This plate closes the front of a bench press column and carries the guides that keep the ram from turning. It slides in from the front between two dowelled side walls, 58 mm apart, and stands between base and head, 130 apart.

Datum: middle of the foot, y sideways, z up. Base and head each hold it with two M6 screws at y ±22.5, 6.5 behind the front face and 15.5 deep; the worst sees 1,390 N. On the front sit two guides, each with M5 screws at z 51.5 and 85.5, reaching 11.5 in, and 4 mm dowels at z 40.5 and 96.5, all at y ±14.5. A limit switch with an M12 bush, 19 long with a 3 high nut, passes through at y 12, z 15.5. The sliding fixture stops against the front face with a screw at y -21, z 15.5, and a magnet in it at y -7, z 12.5 holds it there across a gap of 0.8, so the plate must be of magnetic steel. Behind, M4 × 8 screws hold a timer (y ±22.5, z 80) and earth wires (y ±21, z 32; y -8, z 110). 500 a year, indoors.

I mill it from S235 and chrome it. It is 57.7 wide, so it has 0.15 on each side before plating and slides in between walls that are already fixed by their dowels. Thirteen thick puts the M6 threads in the middle of the edge with 3.5 on each side, gives the guides' M5 screws their full 11.5 of thread, and leaves enough of the switch's bush for its nut.

The guides' screw holes are tapped through. Their dowel holes are reamed through at 3.98, so that the pins stay in this plate. The switch gets a plain 12.2 hole. The M4 threads for timer and earth wires are blind, 8 deep from the back, and don't break into the face where the guides sit.

Both ends are cut in one holding, so that the plate stands square and fills the same height as its neighbours. The holes in the back are made in that holding too.

CAD program (CadQuery, mm):

```python
"""Front plate. The origin is the middle of its foot; the heights of holes in the constants count from the base's underside, BASE_T lower."""

import math
import cadquery as cq

PITCH = {3: 0.5, 4: 0.7, 5: 0.8, 6: 1, 8: 1.25}  # ISO 261 coarse
DRILL_POINT = 118
TAP_RUN_OUT = 3
PANEL_HOLE = 12.2
BASE_T = 16
COLUMN_W = 84
COLUMN_H = 130
PLATE_T = 13
FRONT_PLAY = 0.15  # on each side of the front plate, between the dowelled side plates, before plating
EDGE = 0.5  # edge break
FRONT_SCREW_Y = 22.5
COLUMN_TAP = 17.5
GUIDE_Z = 84.5
GUIDE_SCREW_Y = 14.5
GUIDE_PITCH = 34
GUIDE_SCREWS = [(j * GUIDE_SCREW_Y, GUIDE_Z + k * GUIDE_PITCH / 2) for j in (-1, 1) for k in (-1, 1)]
GUIDE_DOWEL_PITCH = 56
GUIDE_DOWEL_PRESS = 3.98
GUIDE_DOWELS = [(j * GUIDE_SCREW_Y, GUIDE_Z + k * GUIDE_DOWEL_PITCH / 2) for j in (-1, 1) for k in (-1, 1)]
SWITCH_AT = (12, 31.5)
EARTH_AT = [(-21, 48), (21, 48), (-8, 126)]
TIMER_Z = 96
TIMER_EAR_Y = 22.5
TIMER_SCREWS = [(j * TIMER_EAR_Y, TIMER_Z) for j in (-1, 1)]


def drill(workplane, places, d, depth):
    """Flat-bottomed or through holes, along the normal of the workplane."""
    return workplane.pushPoints(places).circle(d / 2).extrude(depth)


def tap(workplane, places, d, depth):
    """Tapped holes that end in the point of a deeper pilot hole, along the normal of the workplane."""
    pilot = d - PITCH[d]
    end = depth + TAP_RUN_OUT * PITCH[d]
    point = pilot / 2 / math.tan(math.radians(DRILL_POINT / 2))
    tool = (
        cq.Workplane("XZ")
        .polyline([
            (0, 0),
            (d / 2, 0),
            (d / 2, depth),
            (pilot / 2, depth),
            (pilot / 2, end),
            (0, end + point),
        ])
        .close()
        .revolve(360, (0, 0), (0, 1))
        .val()
    )
    return workplane.pushPoints(places).eachpoint(lambda loc: tool.moved(loc), True)


bottom = cq.Workplane("XY")
top = cq.Workplane(cq.Plane(origin=(0, 0, COLUMN_H), xDir=(1, 0, 0), normal=(0, 0, -1)))
back = cq.Workplane("YZ", origin=(-PLATE_T / 2, 0, -BASE_T))
front_screws = [(0, j * FRONT_SCREW_Y) for j in (-1, 1)]

plate = (
    cq.Workplane("XY")
    .rect(PLATE_T, COLUMN_W - 2 * (PLATE_T + FRONT_PLAY))
    .extrude(COLUMN_H)
    .edges("|Z")
    .chamfer(EDGE)
    .cut(tap(bottom, front_screws, 6, COLUMN_TAP))
    .cut(tap(top, front_screws, 6, COLUMN_TAP))
    .cut(drill(back, [SWITCH_AT], PANEL_HOLE, PLATE_T))
    .cut(drill(back, GUIDE_SCREWS, 5, PLATE_T))  # M5 through
    .cut(drill(back, GUIDE_DOWELS, GUIDE_DOWEL_PRESS, PLATE_T))
    .cut(tap(back, EARTH_AT + TIMER_SCREWS, 4, 8))
)

result = plate
```
